Design the lower shell of a hand-held emergency stop box. Its underside is z = 0, the origin lies at its centre, and x points toward the cord.

The upper shell meets it at z = 13 with an outline of 140 × 54 mm. Four posts, 5.8 mm across, come down from it to z = 12 at (−15, ±13) and (56, ±13). They are bored for 2.9 × 9.5 mm tapping screws with heads 5.5 mm wide, driven from below; the screws need at least 7 mm of post.

A stop switch, 19 mm across, hangs down to z = 7.5 at x = −42. Centred on the parting are a connector at the cord end, neck 16 mm with flats 14.6 mm apart above and below, and a USB socket, 15 × 8 mm, at x = 0 on the −y side. The box is held in the hand or laid on a table, so nothing may stick out underneath. Oily hands, occasional drops. Quantity: 500 a year.

The shell closes the box and pulls both halves together. It is moulded in ABS, 2.2 mm thick, with 2° of draft on its sides and 9 mm rounds along the lower edges for the hand.

The screws must be sunk, and 9.5 mm is too short to reach from the underside. So a well rises at each post: 6.3 mm wide at the mouth and open from below up to z = 10, where a 2 mm web carries the head. That leaves 7.5 mm of screw in the post. On top of the web a socket 1 mm deep takes the post's end, which lines up the two shells without a separate lip.

The lower halves of the connector's and the USB socket's openings are cut into the edge at the parting, so both parts are trapped when the box is closed. The connector's opening has a flat that keeps it from turning. The floor under the stop switch stays clear. Each flank has two fine grooves.

The model, in build123d:

```python
"""Handset bottom."""

import math
from build123d import *

HANDSET = (140, 54, 28)
HANDSET_SPLIT, HANDSET_WALL, HANDSET_EDGE, HANDSET_END_EDGE = 13, 2.2, 9, 1.5
HANDSET_POSTS = [(x, y) for x in (-15, 56) for y in (-13, 13)]
STOP_X = -42
STOP_HOLE = 22.3
KEYPAD_X = 20
HANDSET_SEAM_X = 46
USB_X, USB, HANDSET_PLUG = 0, (15, 8), 16
PLUG_FLATS = 14.6  # across the flats that keep the connector from turning
KEY_BOARD_AT = (13, 0, 20.1)
KEY_BOARD_SCREWS = ((-18, -12.5), (-18, 12.5), (18, 12.5))


def chamfered(points):
    """An outline whose corners with a third number are chamfered by it."""
    out = []
    for k, (r, z, *c) in enumerate(points):
        for near in (points[k - 1], points[(k + 1) % len(points)]) if c else ():
            part = c[0] / math.dist((r, z), near[:2])
            out.append((r + (near[0] - r) * part, z + (near[1] - z) * part))
        if not c:
            out.append((r, z))
    return out


def section_of(points, rounds=()):
    """A half section of (radius, height) corners; rounds: (corner, radius) pairs."""
    with BuildSketch(Plane.XZ, mode=Mode.PRIVATE) as half:
        with BuildLine():
            Polyline(*chamfered(points), close=True)
        make_face()
        for corner, radius in rounds:
            fillet(half.vertices().sort_by_distance((*corner, 0))[0], radius)
    return half.sketch


def turned(points, rounds=()):
    with BuildPart(mode=Mode.PRIVATE) as part:
        revolve(section_of(points, rounds), Axis.Z)
    return part.part


def handset_form(side, wall=0):
    """One half's outside, or its room: drawn from the parting up (side 1) or down."""
    high = (HANDSET[2] - HANDSET_SPLIT if side > 0 else HANDSET_SPLIT) - wall
    with BuildPart(mode=Mode.PRIVATE) as part:
        with BuildSketch(Plane.XY.offset(HANDSET_SPLIT)):
            Rectangle(HANDSET[0] - 2 * wall, HANDSET[1] - 2 * wall)
        extrude(amount=high, dir=(0, 0, side), taper=2)
        fillet(part.edges().filter_by(Axis.X).group_by(Axis.Z)[-1 if side > 0 else 0], HANDSET_EDGE - wall)
        if not wall:
            ends = part.faces().sort_by(Axis.X)
            fillet([e for e in ends[0].edges() + ends[-1].edges() if abs(e.center().Z - HANDSET_SPLIT) > 0.1], HANDSET_END_EDGE)
    return part.part


def connector_neck(play=0):
    with BuildSketch(mode=Mode.PRIVATE) as outline:
        Circle((HANDSET_PLUG - play) / 2)
        Rectangle(PLUG_FLATS - play, HANDSET_PLUG + 1, mode=Mode.INTERSECT)
    return outline.sketch


def handset_seams(side):
    """Two fine grooves down each flank."""
    seams = []
    for x in (-HANDSET_SEAM_X, HANDSET_SEAM_X):
        for flank in (-1, 1):
            with BuildSketch(Plane((x, flank * HANDSET[1] / 2, HANDSET_SPLIT)), mode=Mode.PRIVATE) as notch:
                RegularPolygon(0.5, 4)
            seams.append(extrude(notch.sketch, HANDSET_SPLIT, dir=(0, -flank * math.tan(math.radians(2)), side), mode=Mode.PRIVATE))
    return seams


def handset_ports(side):
    """The openings on the parting: the connector's and the USB socket's."""
    with BuildPart(mode=Mode.PRIVATE) as part:
        extrude(Plane((HANDSET[0] / 2 + 1, 0, HANDSET_SPLIT), x_dir=(0, 0, 1), z_dir=(1, 0, 0)) * connector_neck(), -HANDSET_WALL - 3)
        with BuildSketch(Plane.XZ.offset(HANDSET[1] / 2 + 1)), Locations((USB_X, HANDSET_SPLIT + side * USB[1] / 4)):
            Trapezoid(USB[0] + 0.4, USB[1] / 2, 88, rotation=0 if side > 0 else 180)
        extrude(amount=-HANDSET_WALL - 3)
    return part.solids()


def handset_post(side):
    """A screw post of the top, or the well in the bottom that it stands on: (outside, hole)."""
    mid, ceiling = HANDSET_SPLIT, HANDSET[2] - HANDSET_WALL
    if side > 0:
        return turned([(0, mid - 1), (2.9, mid - 1), (3.15, ceiling + 1), (0, ceiling + 1)]), turned([(0, mid - 2), (1.2, mid - 2), (1.08, ceiling), (0, ceiling)])
    return turned([(0, 1), (4.9, 1), (4.6, mid), (0, mid)]), turned([(0, -1), (3.15, -1), (2.95, mid - 3), (1.6, mid - 3), (1.6, mid - 1), (3, mid - 1), (3.05, mid + 1), (0, mid + 1)])


def handset_windows():
    """For the stop button and the keypad's tail."""
    with BuildSketch(Plane.XY.offset(HANDSET[2] - HANDSET_WALL - 1), mode=Mode.PRIVATE) as windows:
        with Locations((STOP_X, 0)):
            Circle(STOP_HOLE / 2)
        with Locations((KEYPAD_X + 20, 0)):
            SlotOverall(12, 3, rotation=90)
    return extrude(windows.sketch, HANDSET_WALL + 2, taper=-1, mode=Mode.PRIVATE).solids()


def key_board_place():
    return Pos(KEY_BOARD_AT) * Rot(180, 0, 0)


def key_board_boss():
    """From the board's back up to the ceiling: (outside, hole)."""
    high = HANDSET[2] - HANDSET_WALL - KEY_BOARD_AT[2]
    return turned([(0, 0), (2.3, 0), (2.45, -high - 1), (0, -high - 1)]), turned([(0, 1), (0.9, 1), (0.82, -high), (0, -high)])


side = -1

post, bore = handset_post(side)
with BuildPart() as part:
    add(handset_form(side))
    add(handset_form(side, HANDSET_WALL), mode=Mode.SUBTRACT)
    with Locations(*HANDSET_POSTS):
        add(post)
        add(bore, mode=Mode.SUBTRACT)
    if side > 0:
        boss, pilot = key_board_boss()
        with Locations(*[key_board_place() * Pos(spot) for spot in KEY_BOARD_SCREWS]):
            add(boss)
            add(pilot, mode=Mode.SUBTRACT)
    add(handset_ports(side) + handset_seams(side) + (handset_windows() if side > 0 else []), mode=Mode.SUBTRACT)

result = part.part
```
